This is the lower shell of a powered hand trainer that stands on a table. Heights are from the table, x runs forward from the knuckle row, y sideways from the middle.

- A metal platform and a lid behind it lie at height 37. M3 screws hold the platform at x -106 and -82, y ±43.5, and the lid at (-184, ±40.5) and (-224, 0).
- Finger mechanisms hang down to 3.4 mm above the table and pass out at the front.
- A circuit board, 56 x 65 mm, is centred at (-191.5, 0), underside at 13, with M3 holes 48 x 57 mm apart.
- An 8 mm supply jack goes in the rear and a 16 mm stop switch in the -y side near the rear.
- The thumb motor's lead, 2 mm thick, crosses the +y rim at x -170.5, height 40.5, and must be held there.
- Clamp screws at (-59.9, 29.9), (-53, 10), (-59, -10) and (-62.9, -29.9) need a 2 mm key from below.
- Four rubber feet, 10 mm across and 3 mm high, must not peel off when pushed sideways.
- The motors need air.
- It carries 100 N of leaning forearm. We need 100 a year.

At 100 a year a shell 308 mm long doesn't justify a mould, so it is printed in PA12 powder and painted. Printing also allows bosses and closed cups on a 1.3 mm wall.

The floor lies 1 mm above the table for most of its length. Its inner face is then at 2.3 mm, which leaves 1.1 mm under the mechanism. The front is open for the fingers.

Screws go into melted-in inserts. The platform's and lid's bosses are 8 mm wide and grow out of the walls; the board stands on four posts.

Each foot sits in a cup 13 mm across with a 1.3 mm wall, so a sideways push bears on the cup and not on the adhesive. The cup joins the floor all round to spread the forearm's load.

The stop switch gets a flat pad 2.5 mm thick, since its nut can't seat on a curved wall. Twenty-two slots, 4.5 mm wide, air the motors, and four 5 mm holes admit the key.

The part in build123d (millimetres):

```python
"""Hood."""

from math import cos, radians, sin
from build123d import *

KNUCKLE_Z = 58
FINGER_PITCH, FINGER_FAN = 22, 2
FINGERS = {  # knuckle x, lane, size, bend as worn
    "index": (-1, 1.5, "Medium", 15),
    "middle": (6, 0.5, "Long", 15),
    "ring": (0, -0.5, "Medium", 15),
    "little": (-4, -1.5, "Short", 15),
}
THUMB_KNUCKLE = (-27, 54.5, 83)
THUMB_YAW = 9
THUMB_ROLL = 12
THUMB_RISE = 6
SEAT = {"finger": 21, "thumb": 27}  # from a knuckle to the face that holds its mechanism
FOOT_SCREW = {"finger": -59, "thumb": -42}
LEAD_D = 2
DECK_Z = KNUCKLE_Z - SEAT["finger"]
INSERT_HOLE = 4
INSERT_L = 4
BOSS_D = 8
KEY_HOLE = 5
HOOD_SCREWS = [(x, y) for x in (-106, -82) for y in (-43.5, 43.5)]
TAIL_SCREW = (-224, 0)
HOOD_WALL = 1.3
FULLNESS = 0.68
HOOD_ROWS = [(x, floor, -flat, -half, rim, 4, flat, half, rim, 4) for x, floor, flat, half, rim in (  # x, floor z, floor edge y, rim y, rim z; both sides alike
    (-240, 6, 14, 42, 38.5), (-205, 2.5, 17, 45, 38.5), (-160, 1, 22, 47.5, 38.5), (-108, 1, 25, 49.5, 38.5),
    (-65, 1, 28, 50, 38.5), (-15, 1, 39, 52, 42), (34, 1, 43, 56, 48), (68, 5, 37, 57, 50))]
HOOD_REAR, HOOD_EDGE, HOOD_CORNER = HOOD_ROWS[0][0], 8, 3
FEET, FEET_D, FEET_H, FEET_RIM = [(x, side * y) for x, y in ((-195, 37), (25, 43)) for side in (-1, 1)], (10, 8.4), 3, 1  # stick-on rubber feet
FEET_SEAT_D = 13  # each foot stands in a closed cup that joins the floor all round
LID_SCREWS = [(-184, -40.5), (-184, 40.5)]
LEAD_SLOT = (-170.5, 30)
FLOOR_SLOT, FLOOR_PITCH = 4.5, 8  # slots across the floor air the motors
HOOD_SLOTS = [(-205, 5), (-155, 11), (-47, 6)]
BOARD_AT = (-191.5, 0, 13)
BOARD_SIZE = (56, 65)
BOARD_RIM = 4
BOARD_HOLES = [(x * (BOARD_SIZE[0] / 2 - BOARD_RIM), y * (BOARD_SIZE[1] / 2 - BOARD_RIM)) for x in (-1, 1) for y in (-1, 1)]
BOARD_PLACE = Pos(BOARD_AT)
JACK_AT = (18, 27)
JACK_HOLE = 8
STOP_AT = (-224.5, -45, 24.5)
STOP_HOLE = 16
STOP_DEPTH = 20
STOP_PAD_D, STOP_PAD_T = 27, 2.5
JACK_PLACE, STOP_PLACE = Pos(HOOD_REAR, *JACK_AT) * Rot(0, -90, 0), Pos(STOP_AT) * Rot(90, 0, 0)
CLIP_AT, CLIP_SIZE, CLIP_MOUTH = (LEAD_SLOT[0], 47.5, 40.5), (6, 3.6, 7), 1.5  # holds the thumb's lead on the hood's rim


def base(digit):
    if digit == "thumb":
        return Pos(THUMB_KNUCKLE) * Rot(0, 0, THUMB_YAW) * Rot(180 - THUMB_ROLL, 0, 0) * Rot(0, THUMB_RISE, 0)
    x, lane = FINGERS[digit][:2]
    return Pos(x, lane * FINGER_PITCH, KNUCKLE_Z) * Rot(0, 0, lane * FINGER_FAN) * Rot(90, 0, 0)


def spot(place, x=0, y=0, z=0):
    return tuple((place * Pos(x, y, z)).position)


def clamp_screws():
    return [spot(base(finger), FOOT_SCREW["finger"])[:2] for finger in FINGERS]


def row_at(rows, x):
    """The sizes at x, on curves that pass through the rows and never overshoot them."""
    rates = [[(v - u) / (b[0] - a[0]) for u, v in zip(a, b)] for a, b in zip(rows, rows[1:])]
    slopes = [rates[0], *([2 * p * q / (p + q) if p * q > 0 else 0 for p, q in zip(a, b)] for a, b in zip(rates, rates[1:])), rates[-1]]
    k = sum(row[0] < x for row in rows[1:-1])
    h = rows[k + 1][0] - rows[k][0]
    t = (x - rows[k][0]) / h
    return [(1 + 2 * t) * (1 - t) ** 2 * a + t * (1 - t) ** 2 * h * p + t * t * (3 - 2 * t) * b + t * t * (t - 1) * h * q
            for a, b, p, q in zip(rows[k], rows[k + 1], slopes[k], slopes[k + 1])]


def rim_point(row, side, inward=0.0, up=0.0):
    y, z, lean = row[3:6] if side < 0 else row[7:10]
    s, c = sin(radians(lean)), cos(radians(lean))
    return Vector(row[0], y + side * (up * s - inward * c), z + up * c + inward * s)


def lining(row, floor, wall, up=0.0):
    """Floor and both walls of a trough's section, that far inside its outer face."""
    edges, feet = [], [Vector(row[0], row[k], row[1] + floor) for k in (2, 6)]
    for side, foot in zip((-1, 1), feet):
        rim, along = rim_point(row, side, wall, up), rim_point(row, side, 0, 1) - rim_point(row, side)
        corner = rim - along * ((rim.Z - foot.Z) / along.Z)
        edges.append(Edge.make_bezier(foot, foot + (corner - foot) * FULLNESS, rim + (corner - rim) * FULLNESS, rim))
    return [edges[0], Edge.make_line(*feet), edges[1]]


def lofted(rows, section, start=0.0, end=0.0, count=16):
    first, last = rows[0][0] + start, rows[-1][0] + end
    return Solid.make_loft([Wire(section(row_at(rows, first + (last - first) * k / (count - 1)))) for k in range(count)])


def trough(rows, inset=0.0, above=0.0, start=0.0, end=0.0):
    """All that lies inside a trough, from inset under its outer face to above its rim."""
    def section(row):
        rims, tops = ([rim_point(row, side, inset, up) for side in (-1, 1)] for up in (0, above))
        sides = [Edge.make_line(a, b) for a, b in zip(rims, tops) if above]
        return [*lining(row, inset, inset), *sides, Edge.make_line(*tops)]
    return lofted(rows, section, start, end)


def rear_rounded(solid, radius):
    rear = solid.faces().sort_by(Axis.X)[0].edges()
    return solid.fillet(radius, [e for e in rear if e.bounding_box().min.Z < HOOD_ROWS[0][4] - 3])


def floor_slots(rows, groups):
    """Each runs across the flat of a trough's floor."""
    with BuildSketch() as slots:
        for x in (first + k * FLOOR_PITCH for first, count in groups for k in range(count)):
            left, right = (round(row_at(rows, x)[k]) for k in (2, 6))
            with Locations((x, (left + right) / 2)):
                SlotOverall(right - left - 2, FLOOR_SLOT, rotation=90)
    return slots.sketch


skin = rear_rounded(trough(HOOD_ROWS), HOOD_EDGE)
room = rear_rounded(trough(HOOD_ROWS, HOOD_WALL, 8, HOOD_WALL, 1), HOOD_EDGE - HOOD_WALL)
core = trough(HOOD_ROWS, HOOD_WALL / 2, 4, HOOD_WALL / 2)
posts, vents = [spot(BOARD_PLACE, *at)[:2] for at in BOARD_HOLES], floor_slots(HOOD_ROWS, HOOD_SLOTS)
with BuildPart() as bosses:
    with BuildSketch(Plane.XY.offset(DECK_Z)):
        for x, y in HOOD_SCREWS + LID_SCREWS:
            SlotCenterPoint((x, y * 1.2), (x, y), BOSS_D)
        SlotCenterPoint((HOOD_REAR, 0), TAIL_SCREW, BOSS_D)
    extrude(amount=-INSERT_L - 3)
    with BuildSketch(Plane.XY.offset(BOARD_AT[2])):
        with Locations(posts):
            Circle(BOSS_D / 2 - 0.5)
    extrude(amount=-BOARD_AT[2])
    with Locations(TAIL_SCREW):
        Cylinder(BOSS_D / 2 - 1, DECK_Z - 1, align=(Align.CENTER, Align.CENTER, Align.MIN))
    add(core, mode=Mode.INTERSECT)
with BuildPart() as part:
    add(skin)
    with BuildSketch(Plane(STOP_PLACE)):
        Circle(STOP_PAD_D / 2)
    extrude(amount=-STOP_DEPTH)
    with BuildSketch(Plane.XY.offset(FEET_H - FEET_RIM)):
        with Locations(FEET):
            Circle(FEET_SEAT_D / 2)
    extrude(amount=STOP_AT[2])
    add(room, mode=Mode.SUBTRACT)
    with BuildSketch(Plane.XY.offset(FEET_H - FEET_RIM)):
        with Locations(FEET):
            Circle(FEET_SEAT_D / 2)
    extrude(amount=FEET_RIM + HOOD_WALL)
    with BuildSketch(Plane.XY.offset(FEET_H)):
        with Locations(FEET):
            Circle(FEET_D[0] / 2 + 0.2)
    extrude(amount=-FEET_H, mode=Mode.SUBTRACT)
    with BuildSketch():
        add(vents)
        with Locations(clamp_screws()):
            Circle(KEY_HOLE / 2)
    extrude(amount=BOARD_AT[2], mode=Mode.SUBTRACT)
    with BuildSketch(Plane(STOP_PLACE).offset(-0.5)):
        Circle(STOP_PAD_D / 2 - 1)
    extrude(amount=-STOP_PAD_T)
    with BuildSketch(Plane(STOP_PLACE).offset(-STOP_PAD_T)):
        Circle(STOP_PAD_D / 2 - HOOD_WALL)
    extrude(amount=-STOP_DEPTH, mode=Mode.SUBTRACT)
    add(bosses.part)
    with BuildSketch(Plane.XZ.offset(-CLIP_AT[1])):
        with Locations(CLIP_AT[::2]):
            with Locations((0, -1.2)):
                RectangleRounded(*CLIP_SIZE[::2], 1)
            Circle(LEAD_D / 2, mode=Mode.SUBTRACT)
            Rectangle(CLIP_MOUTH, CLIP_SIZE[2], align=(Align.CENTER, Align.MIN), mode=Mode.SUBTRACT)
    extrude(amount=CLIP_SIZE[1] / 2, both=True)
    with BuildSketch(Plane.XZ):
        with Locations((HOOD_ROWS[-1][0] - HOOD_CORNER, HOOD_ROWS[-1][4] - HOOD_CORNER - 0.5)):
            Rectangle(2 * HOOD_CORNER, 2 * HOOD_CORNER, align=Align.MIN)
            Circle(HOOD_CORNER - 0.05, mode=Mode.SUBTRACT)
    extrude(amount=70, both=True, mode=Mode.SUBTRACT)
    with Locations([(*at, DECK_Z) for at in (*HOOD_SCREWS, *LID_SCREWS, TAIL_SCREW)]):
        Hole(INSERT_HOLE / 2, INSERT_L + 1.5)
    with Locations([(*at, BOARD_AT[2]) for at in posts]):
        Hole(INSERT_HOLE / 2, INSERT_L + 1.2)
    for place, hole in ((JACK_PLACE, JACK_HOLE), (STOP_PLACE, STOP_HOLE)):
        with Locations(place):
            Hole(hole / 2 + 0.15, STOP_PAD_T + 0.5)

result = part.part
```
